Each arm of our drone starts in a tube stub, and this piece holds the stub between two horizontal frame sheets inside the hull. 240 a year.

Datum: the stub's axis, which is level. The lower sheet's upper face is 28 mm below it, the upper sheet's lower face 24 mm above. Both sheets are fixed with M3 × 8 screws, two per sheet, 19 mm either side of the axis, which leave at most 6.5 mm of thread past the sheet.

The stub is 40 mm outside with a 1 mm wall, and never has to come out again. A shoulder, 41.7 mm across, bears on the outer face. On top the stub has a slot, 3.03 mm wide and open at its inner end, by which its angle must be set, since that angle sets the rotor upright.

Rotor thrust brings a bending moment of 12 N m about a level axis across the stub.

The piece is a plate on edge with a bore, so it is sawn from 6061-T6 flat bar, then bored and tapped. It fills the 52 mm between the sheets. They take the moment as a couple of 12 / 0.052 = 231 N, or 115 N for each screw.

Thickness is 6 mm, which leaves 1.5 mm of metal either side of an M3 thread in the edge. The threads are 8 mm deep, more than the screws use, and their drill ends stay clear of the bore.

The bore is 40.2 mm, for a 0.1 mm bond line all round. Its outer edge has a 0.3 mm chamfer, small enough to leave a face for the stub's shoulder. At 47 mm wide the block keeps 3.4 mm beside the bore.

A 3 mm hole runs from the top edge into the bore at mid-thickness. A dowel pressed into it enters the stub's slot and sets the angle while the adhesive cures.

CAD program (FreeCAD, mm):

```python
"""Root block. About its bore, y up; the stub comes from +z."""

import FreeCAD as App
import Part
from FreeCAD import Vector

ARM_Z = 261
M3 = 3
M3_CORE = 2.5
BOND = 0.1
STUB_D = 40
DOWEL_D = 3
BLOCK_W, BLOCK_H, BLOCK_T, BLOCK_SCREWS, TAP_DEPTH = 47, 52, 6, 38, 8
FLOOR_Z = 233
TOP_Z = FLOOR_Z + BLOCK_H  # the top frame's lower face


def tapped_hole(depth, run_out=2):
    """Blind M3, from z = 0 up."""
    thread = Part.makeCylinder(M3 / 2, depth)
    core = Part.makeCylinder(M3_CORE / 2, depth + run_out)
    return thread.fuse(core).removeSplitter()


block = Part.makeBox(BLOCK_W, BLOCK_H, BLOCK_T, Vector(-BLOCK_W / 2, FLOOR_Z - ARM_Z, 0))
block = block.cut(Part.makeCylinder(STUB_D / 2 + BOND, BLOCK_T + 2, Vector(0, 0, -1)))
rim = [e for e in block.Edges if isinstance(e.Curve, Part.Circle) and e.CenterOfMass.z > BLOCK_T / 2]
block = block.makeChamfer(0.3, rim)

for z, way in ((FLOOR_Z, 1), (TOP_Z, -1)):
    for s in (-1, 1):
        hole = tapped_hole(TAP_DEPTH)
        hole.Placement = App.Placement(
            Vector(s * BLOCK_SCREWS / 2, z - ARM_Z, BLOCK_T / 2),
            App.Rotation(Vector(1, 0, 0), -90 * way),
        )
        block = block.cut(hole)

block = block.cut(Part.makeCylinder(DOWEL_D / 2, BLOCK_H, Vector(0, 0, BLOCK_T / 2), Vector(0, 1, 0)))

result = block
Part.show(result)
```
